A 14 mm wide pilot's camera has to sit in a 20 mm wide nose, centred between two plastic walls. One of these parts fills each side.

All features lie on the camera's tilt axis. The camera's side has a pocket, 8.2 x 11.6 mm and 1 mm deep, with a round boss in its middle, 4.4 mm wide and as high as the pocket is deep, round an M2 thread. The wall has a 2.2 mm hole, and round it a conical seat that narrows from 4.2 to 3.0 mm over 0.5 mm. An M2 screw passes from the wall into the camera.

The pilot tilts the camera by hand from level to 35°, and it must stay there under the rotors' vibration. Before the screws are in, nothing else holds the camera. It weighs 3.5 g. Yearly need: 10,000.

The tilt is held by friction alone, so the part should be soft and springy. I mould it in TPU, which also damps vibration.

It is 4 mm thick: 3 mm fills the gap and 1 mm goes into the camera's pocket. With its draft, the 8 x 11.4 mm outline can turn only about 4° either way in that pocket before its sides catch, and the grip on the boss resists even that. Beyond it the part tilts with the camera and slips only on the wall, where its face is widest. The sides have 2° of draft toward the camera.

A 4.3 mm recess is pressed over the 4.4 mm boss and keeps the part on the camera. On the wall's side a conical pip, 4 mm wide at its foot and 0.5 mm high, clicks into the seat. It holds the camera until the screws are in, then centres the pivot. The screw passes through a 2.2 mm hole, and its tightness sets the friction.

CAD program (build123d, mm):

```python
"""Camera adapter. Fills the 20 mm space beside the 14 mm camera, and is the friction pad of its tilt. z = 0 lies on the wall, and z rises toward the camera."""

from build123d import *

END_POST = (13.5, 82.7)
M2_CLEAR = 2.2
SLEEVE_R = 3.5
CHEEK_X = END_POST[0] - SLEEVE_R  # half of the 20 mm camera space
PIP_D = (4, 2.8)
PIP_H = 0.5
CAMERA_W = 14
ADAPTER_L = 8
ADAPTER_H = 11.4
CAMERA_BOSS_D, CAMERA_BOSS_H, ADAPTER_GRIP = 4.4, 1, 0.1  # each adapter is pressed over a boss round the camera's thread
ADAPTER_T = CHEEK_X - CAMERA_W / 2 + CAMERA_BOSS_H
LOW = (Align.CENTER, Align.CENTER, Align.MIN)

with BuildPart() as adapter:
    with BuildSketch():
        RectangleRounded(ADAPTER_L, ADAPTER_H, 3)
    extrude(amount=ADAPTER_T, taper=2)
    with Locations(-Plane.XY):
        Cone(PIP_D[0] / 2, PIP_D[1] / 2, PIP_H, align=LOW)
    with Locations((0, 0, ADAPTER_T)):
        CounterBoreHole(M2_CLEAR / 2, (CAMERA_BOSS_D - ADAPTER_GRIP) / 2, CAMERA_BOSS_H)

result = adapter.part
```
